Operators must see which of three identical terminals is which, and which way up a vacuum flange goes. The marking sits flat on the flange's air face. Datum: the flange's centre, angles from the earth stud, clockwise as seen from the air side.

Three round feedthroughs, up to 12.7 mm across, stand on a 22 mm circle, and the part has to pass over them. Outside it, six M6 bolts on a 58.7 mm circle have washers 12 mm across. Three pins on a 41 mm circle, at 90, 200 and 330°, hold it. They have 1.6 mm shanks, 4 mm long under 2.8 mm heads, and need 3 mm in the flange.

There is no load. The flange is baked at 350 °C in air. 300 a year.

What is left between feedthroughs and washers is a band from 17.35 to 23.35 mm radius, so the label is a flat ring, 36 mm inside and 46 mm outside. It clears the feedthroughs by 0.65 mm and the washers by 0.35 mm.

Aluminium sheet 0.8 mm thick leaves the pins 3.2 mm in the flange. It is laser-cut, which needs no tool at this volume, then anodised and dyed red so that the printed numbers and top mark stand out.

The pin holes are 2 mm, loose on the 1.6 mm shanks and well covered by the heads. Their uneven angles let the ring fit one way only, so the numbers cannot end up beside the wrong terminals. Whether dye and print survive repeated bakes has to be tested.

The part in build123d (millimetres):

```python
"""Label ring, drawn face down: the printed air face is at Z = 0, and the upper face lies on the flange.

Angles run anticlockwise from above, which is clockwise as seen from the air side.
"""

from build123d import *

LABEL_D, LABEL_BORE, LABEL_T, LABEL_HOLE = 46, 36, 0.8, 2
PIN_CIRCLE, PIN_ANGLES = 41, (90, 200, 330)  # uneven, so that the ring fits one way only
PIN_SPOTS = [Vector(PIN_CIRCLE / 2, 0).rotate(Axis.Z, angle) for angle in PIN_ANGLES]
ON_BASE = (Align.CENTER, Align.CENTER, Align.MIN)

with BuildPart() as ring:
    Cylinder(LABEL_D / 2, LABEL_T, align=ON_BASE)
    Hole(LABEL_BORE / 2)
    with Locations(*PIN_SPOTS):
        Hole(LABEL_HOLE / 2)

result = ring.part
```
